- Bearing housing in a scissor arm, at the pivot where two arms of a lifting table cross.
- Datum: the arm's middle plane, y toward the neighbouring arm. The arm is a 30 x 60 x 3 mm steel tube with faces at y = ±15; its hole will be cut to suit. The pivot lies 12 mm off the middle of the tube's height, where the arm bends most.
- The neighbouring arm begins at y = 28. Washers between the two housings fill y = 19.75 to 23.25, with play.
- A 15.95 mm pin runs through both arms, in bushes of 16 mm bore, 18 mm outside and 15 mm long.
- Load: about 10 kN from arm to arm, at full height with the relief valve open (half of 5.9 kN horizontal and 19.1 kN vertical).
- 4,000 a year.

The pin is loaded from one side only, so it tries to tilt in the arm. The arm's two walls, 27 mm apart, could hold it straight, but they are only 3 mm thick: the nearer one would carry 10 × 35 / 27 = 13 kN, or 270 MPa on 16 x 3 mm, and wear. A sleeve makes room for long bushes.

This one is 39.75 mm long and takes a bush at each end, their middles 24.75 mm apart. The bush next to the other arm carries most: 10 × 34 / 24.75 = 13.7 kN, or 57 MPa on 16 x 15 mm.

The sleeve passes through both walls of the arm and stands 5 mm proud on one side and 4.75 mm on the other. That leaves room for a weld round each end. The washers then run on the sleeve's faces, clear of the weld beads.

The bore is 18 mm for the bushes. With 24 mm outside, the wall is 3 mm, like the arm's. A thicker sleeve would need a larger hole where the arm is most stressed.

It is turned from S355, which welds well to the arm. The welds lie over the bushes' seats and draw the 3 mm wall in, so the bore is turned to 17.8 mm and reamed to 18 H7 after welding, before the bushes go in.

The model, in CadQuery:

```python
"""Pivot sleeve. Its bore runs along z; z = 0 is the end away from the other arm, at y = -20."""

import cadquery as cq

RAIL = (30, 60, 3, 4.5)
TUBE_W = RAIL[0]
OUTER_Y = 225
INNER_Y = 182
PIN_D = 16
END_PLAY = 0.5
BUSH_D = 18
SLEEVE_D = 24
PROUD = 5
THRUST_T = 1.5
SIDE_SHIM = (PIN_D, 22, 1.5)  # chosen from 0 to 3 thick to suit the welded frames' widths
PIVOT_GAP = THRUST_T + SIDE_SHIM[2] + END_PLAY
PIVOT_SLEEVE = (OUTER_Y - INNER_Y + TUBE_W - PIVOT_GAP) / 2 + PROUD

inner = BUSH_D  # as reamed after welding; turned to 17.8
outer = SLEEVE_D
length = PIVOT_SLEEVE

result = cq.Workplane("XY").circle(outer / 2).circle(inner / 2).extrude(length)
```
